This spring drives a caliper's tips apart by squeezing together the two leg heads behind the pivot.

- The heads are 2.0 mm thick and lie in one plane. Each has a notch in its outer edge with a root of 0.5 mm radius, open outward.
- The root centres are 13.8 mm apart with the tips shut and 9.5 mm apart fully open. They lie 2.4 mm and 5.6 mm behind the pivot.
- Force on the heads: at least 20 N fully open, no more than 90 N shut.
- The heads turn 30.4° each, and the spring must not slip off sideways.
- Shut, the heads' corners stand 8.3 mm to each side and 9 mm behind the pivot. Nothing may then reach more than 25 mm behind it: the caliper may be 125 mm long, and 100 mm of that lies in front of the pivot.
- Oily hands and coolant mist.
- 6,000 a year, put on by hand.

A C-shaped strip reaches round both heads and gives a long, soft spring in little room. Its inside radius is 10.8 mm, which clears the head corners.

It is spring steel strip, 0.76 mm thick, blanked soft, curled, hardened, tempered and blackened. The shape shown is as fitted; it is curled tighter, so that it still presses when the legs are open. The estimate is 27 N open and 79 N shut. Shut, the back carries 79 × 19.6 / (15 × 0.76² / 6) = 1,070 MPa. The moment falls towards the ends, so the width tapers from 15 to 10.5 mm.

The ends turn inward into the notches on a 3.1 mm radius, four thicknesses, to bend without cracking. A 2.3 mm slot, 1 mm deep, straddles each head and stops the spring sliding sideways. The slot's floor rests with both edges in the round root and rocks there.

CAD program (CadQuery, mm):

```python
"""Bow spring. The origin is the centre of the bow, 10.8 mm behind the pivot with the tips shut; +y points away from the pivot."""

from math import cos, radians, sin
import cadquery as cq

LEG_T = 2
SPRING_T, SPRING_R = 0.76, 10.8
BACK_W, SIDE_W, END_W, END_R = 15, 13.4, 10.5, 1
GAP_ANGLE = 55  # from the middle of the gap to the end of the bow
FLAT_L = 0.8  # straight between bow and hook, for the forming slides
HOOK_R, HOOK_ANGLE, PRONG_L = 3.1, 35, 1
LIP_L, SLOT_W = 0.5, LEG_T + 0.3  # the lip lies between the hook and the slot's floor


def polar(r, angle):
    return cq.Vector(r * cos(radians(angle)), r * sin(radians(angle)))


def turned(body):
    """The body turned half round the y axis, to the other end of the spring."""
    return body.rotate((0, 0, 0), (0, 1, 0), 180)


outside, hook_outside = SPRING_R + SPRING_T, HOOK_R + SPRING_T
bow_end = GAP_ANGLE - 90
hook_end = bow_end - HOOK_ANGLE
hook_mid = (bow_end + hook_end) / 2

# Middle of the hook's arc, then the middle of the strip at the slot's floor and at the tip
hook = polar(SPRING_R - HOOK_R, bow_end) + polar(FLAT_L, bow_end - 90)
floor = hook + polar(HOOK_R + SPRING_T / 2, hook_end) + polar(LIP_L, hook_end - 90)
tip = floor + polar(PRONG_L, hook_end - 90)
end_y = tip.y - SPRING_T / 2

bow = (
    cq.Workplane("XY", origin=(0, 0, -BACK_W))
    .moveTo(*polar(outside, bow_end).toTuple()[:2])
    .threePointArc((0, outside), polar(outside, 180 - bow_end))
    .lineTo(*polar(SPRING_R, 180 - bow_end).toTuple()[:2])
    .threePointArc((0, SPRING_R), polar(SPRING_R, bow_end))
    .close()
    .extrude(2 * BACK_W)
)

# The +x end of the strip, from the bow to the tip of the prongs
end = (
    cq.Workplane("XY", origin=(0, 0, -BACK_W))
    .moveTo(*polar(outside, bow_end).toTuple()[:2])
    .polarLine(FLAT_L, bow_end - 90)
    .threePointArc(hook + polar(hook_outside, hook_mid), hook + polar(hook_outside, hook_end))
    .polarLine(LIP_L + PRONG_L, hook_end - 90)
    .polarLine(SPRING_T, hook_end + 180)
    .polarLine(LIP_L + PRONG_L, hook_end + 90)
    .threePointArc(hook + polar(HOOK_R, hook_mid), hook + polar(HOOK_R, bow_end))
    .polarLine(FLAT_L, bow_end + 90)
    .close()
    .extrude(2 * BACK_W)
)

# The strip narrows from the back to the ends, along a large arc on each side
side = cq.Edge.makeThreePointArc(
    cq.Vector(0, end_y, END_W / 2),
    cq.Vector(0, 0, SIDE_W / 2),
    cq.Vector(0, outside, BACK_W / 2),
)
middle = side.arcCenter()
outline = (
    cq.Workplane("YZ", origin=(-2 * outside, middle.y, middle.z))
    .circle(side.radius())
    .extrude(4 * outside)
)

slot = (
    cq.Workplane(cq.Plane(origin=floor, xDir=(0, 0, 1), normal=polar(1, hook_end - 90)))
    .rect(SLOT_W, 2 * SPRING_T)
    .extrude(2 * PRONG_L)
)


def is_corner(edge):
    """Whether the edge runs through the strip's thickness at one of its tips."""
    c = edge.Center()
    return abs(abs(c.x) - tip.x) < SPRING_T / 4 and abs(c.y - tip.y) < SPRING_T / 4


result = (
    bow.union(end)
    .union(turned(end))
    .intersect(outline)
    .intersect(turned(outline))
    .edges()
    .filter(is_corner)
    .fillet(END_R)
    .cut(slot)
    .cut(turned(slot))
)
```
